The right arm of a robot waitress is hollow, bent at the elbow and does not move. It is split along an upright plane; design the half that faces outward. Datum: the wrist's centre at the console's face, in the split plane; x runs rearward and z up.
- The wrist ends a glue line short of the console. Inside it sits a round plug, 51.8 mm across and 16 mm long, which carries the fastening.
- The shoulder's axis is at x = 101, z = 304. All shoulder fittings belong to the inner half.
- Two 4 mm leads enter at x = 101, z = 274, run down to the elbow at x = 122, z = 0, and go forward to the wrist.
- The inner half is bonded on along the whole edge, with a backing strip behind the seam.
- It must look like a sleeve and a forearm, with no visible fastener. 300 a year, on low-cost tooling.

No fitting needs a hole or a boss in this half, so it can be a plain skin. I vacuum form it from 5 mm ABS over a male tool, trim it to the split plane and paint it after bonding. Over a half round the sheet stretches to about π/2 = 1.57 times its area, so 5 mm thins to 3.2 mm on average, close to the 3 mm wall drawn; 3 mm sheet would leave only 1.9 mm. The male tool keeps the inside true to the plug, whatever the sheet's thickness.

The upright split suits the process. The whole bent arm lies flat on the tool and is nowhere deeper than 45 mm, so the sheet is drawn no deeper than half the arm's width and lifts off without undercuts. A split across the elbow would need more pieces and more seams.

At the wrist the outside radius is 29 mm. Less the wall, that leaves an inside radius of 26 mm round the 25.9 mm radius of the plug; the difference is the glue line. The depth grows to 40 mm at the elbow, shrinks to 34 mm above it and reaches 45 mm at the shoulder. A rounded dome closes the top at z = 361.

The hollow is far wider than the two leads need, so they can turn the elbow in a loose bend. There are no holes: every fastener stays out of sight.

CAD program (build123d, mm):

```python
"""Outer arm right. The brief's datum lies at x = -136, y = 0, z = 971 here; x and z point the same way."""

import functools
import math
from itertools import accumulate
from build123d import *

SHELF_Z = (360, 650, 940)
CONSOLE_X = (-289, -136)
WALL, BOND = 3, 0.1
PARTING = 0.08                                            # half the glue line between the outer and the inner half
SPINE_X = -35
WAIST_Z = SHELF_Z[2]
COLLAR_Z = 1358
ARM_TOP = 1332
WRIST_Z = 971
WRIST_R = 29
BELT_Z = (950, 974, 983)
TORSO = [(910, -128, SPINE_X, 80, 130, 2.4, 2.5), (WAIST_Z, -128, SPINE_X, 83, 130, 2.4, 2.5),
         (BELT_Z[0], -131, SPINE_X, 89, 135, 2.4, 2.6), (BELT_Z[1], -131, SPINE_X, 91, 135, 2.4, 2.9),
         (BELT_Z[2], -128, SPINE_X, 90, 130, 2.4, 2.8),
         (1025, -133, SPINE_X, 97, 131, 2.4, 3.2), (1070, -158, SPINE_X, 98, 133, 2.4, 3.2), (1125, -186, SPINE_X, 96, 134, 2.5, 3.1),
         (1192, -204, SPINE_X, 90, 137, 2.6, 2.8), (1240, -189, SPINE_X, 81, 164, 2.4, 2.5), (1278, -157, SPINE_X, 68, 164, 2.2, 2.3),
         (1312, -126, SPINE_X, 53, 153, 2.1, 2.1), (1334, -106, SPINE_X, 40, 116, 2, 2), (1348, -94, SPINE_X, 30, 70, 2, 2),
         (COLLAR_Z, -87, SPINE_X, 25, 55, 2, 2), (1368, -82, SPINE_X, 20, 49, 2, 2), (1392, -78, SPINE_X, 16, 44, 2, 2)]
TORSO_DRAFT = 3                                           # on the flanks
ARM = [*((x, WRIST_Z + WRIST_R, x, WRIST_Z - WRIST_R, WRIST_R, WRIST_R) for x in (-162, CONSOLE_X[1], -114)), (-82, 1001, -66, 941, 30, 30),
       (-69, 1003, -36, 934, 36, 36), (-61, 1006, 2, 935, 39, 39), (-54, 1011, 28, 962, 40, 40), (-51, 1020, 26, 1000, 38, 38),
       (-52, 1050, 19, 1045, 34, 34),
       (-58, 1095, 15, 1095, 36, 36), (-70, 1160, 13, 1160, 40, 39), (-80, 1220, 12, 1220, 44, 47), (-82, 1282, 10, 1282, 45, 57)]


def polar(radius, angle):
    return radius * math.cos(math.radians(angle)), radius * math.sin(math.radians(angle))


def block(x=(-1000, 1000), y=(-1000, 1000), z=(0, 2000)):
    """A box between two values on each axis."""
    (x0, x1), (y0, y1), (z0, z1) = sorted(x), sorted(y), sorted(z)
    return Solid.make_box(x1 - x0, y1 - y0, z1 - z0, Plane((x0, y0, z0)))


def upright(rows, draft=0):
    lean = math.tan(math.radians(draft))
    return tuple((fore, z, wide, z, aft, z, half, n_fore, n_aft, lean) for z, fore, wide, aft, half, n_fore, n_aft in rows)


def domed(rows, top):
    """The rows, closed above the last one by an elliptical dome."""
    fore, z, wide, _, aft, _, half, *rest = rows[-1]
    middle, more = (fore + aft) / 2, []
    for angle in (14, 28, 42, 56, 68, 78, 86):
        f, rise = polar(1, angle)
        more.append((*(v for x in (fore, wide, aft) for v in (middle + (x - middle) * f, z + (top - z) * rise)), half * f, *rest))
    return (*rows, *more)


def limb(column):
    return domed([(xa, za, (xa + xb) / 2, (za + zb) / 2, xb, zb, halves[column], 2, 2, 0) for xa, za, xb, zb, *halves in ARM], ARM_TOP)


TORSO_ROWS = upright(TORSO, TORSO_DRAFT)
OUTER_ARM_ROWS = limb(0)


@functools.cache
def surface(rows):
    """point(u, angle, inset) on a smooth skin through the rows: u runs from 0 to 1 along it, the angle round it from the front."""
    steps = [max(math.dist(a[:2], b[:2]), math.dist(a[4:6], b[4:6]), abs(a[6] - b[6]) / 2) for a, b in zip(rows, rows[1:])]
    marks = [0, *accumulate(steps)]
    rates = [[(q - p) / h for p, q in zip(a, b)] for a, b, h in zip(rows, rows[1:], steps)]
    slopes = [rates[0], *([2 * p * q / (p + q) if p * q > 0 else 0 for p, q in zip(a, b)] for a, b in zip(rates, rates[1:])), rates[-1]]

    def outside(u, angle):
        k = sum(u * marks[-1] > m for m in marks[1:-1])
        t, h = (u * marks[-1] - marks[k]) / steps[k], steps[k]
        xa, za, xm, zm, xb, zb, half, n_a, n_b, lean = (
            (1 - t) ** 2 * ((1 + 2 * t) * a + t * h * p) + t * t * ((3 - 2 * t) * b + (t - 1) * h * q)
            for a, b, p, q in zip(rows[k], rows[k + 1], slopes[k], slopes[k + 1]))
        c, s = polar(1, angle)
        x, z, n = (xa, za, n_a) if c > 0 else (xb, zb, n_b)
        r = (abs(c) ** n + abs(s) ** n) ** (-1 / n)
        return Vector(xm + (x - xm) * r * abs(c), (half - lean * abs((x - xm) * r * c)) * r * s, zm + (z - zm) * r * abs(c))

    def point(u, angle, inset=0):
        if not inset:
            return outside(u, angle)
        along, around = outside(u + 1e-4, angle) - outside(u - 1e-4, angle), outside(u, angle + 0.01) - outside(u, angle - 0.01)
        return outside(u, angle) + around.cross(along).normalized() * inset
    return point


def flattened(points, normal):
    middle = sum(points, Vector()) / len(points)
    return [p - normal * (p - middle).dot(normal) for p in points]


def sections(rows, facing, inset=0, past=0, points=20):
    """Points on the sections of the half skin that faces that angle, running so many degrees past its parting."""
    point, reach, count = surface(rows), 90 + past, 120 if rows == TORSO_ROWS else 60
    for i in range(count + 1):
        arc = [point(i / count, facing - reach + 2 * reach * k / points, inset) for k in range(points + 1)]
        yield arc if 0 < i < count else flattened(arc, (point(i / count, 180) - point(i / count, 0)).cross(Vector(0, 1, 0)).normalized())


def spline(points):
    return Edge.make_spline(points, parameters=list(range(len(points))))


@functools.cache
def skin(rows, facing, inset=0, past=0):
    return Solid.make_loft([Wire([spline(arc), Edge.make_line(arc[-1], arc[0])]) for arc in sections(rows, facing, inset, past)])


def trimmed(**bounds):
    """The block to which a shell is trimmed: a glue line short of what it meets."""
    return block(**{axis: (low + BOND, high - BOND) for axis, (low, high) in bounds.items()})


def shell(rows, facing, trim, flat=None, inset=0, wall=WALL):
    """A formed half shell within the block trim; flat gives the side of a plane that flattens its crown."""
    with BuildPart() as part:
        add(skin(rows, facing, inset))
        add(trim, mode=Mode.INTERSECT)
        if flat:
            add(flat(0), mode=Mode.INTERSECT)
        room = skin(rows, facing, inset + wall, 5)
        add(room & flat(wall) if flat else room, mode=Mode.SUBTRACT)
    return part.part


@functools.cache
def make_outer_arm_right():
    return shell(OUTER_ARM_ROWS, 90, trimmed(x=(CONSOLE_X[1], 100), y=(PARTING - BOND, 100)))


result = make_outer_arm_right()
```
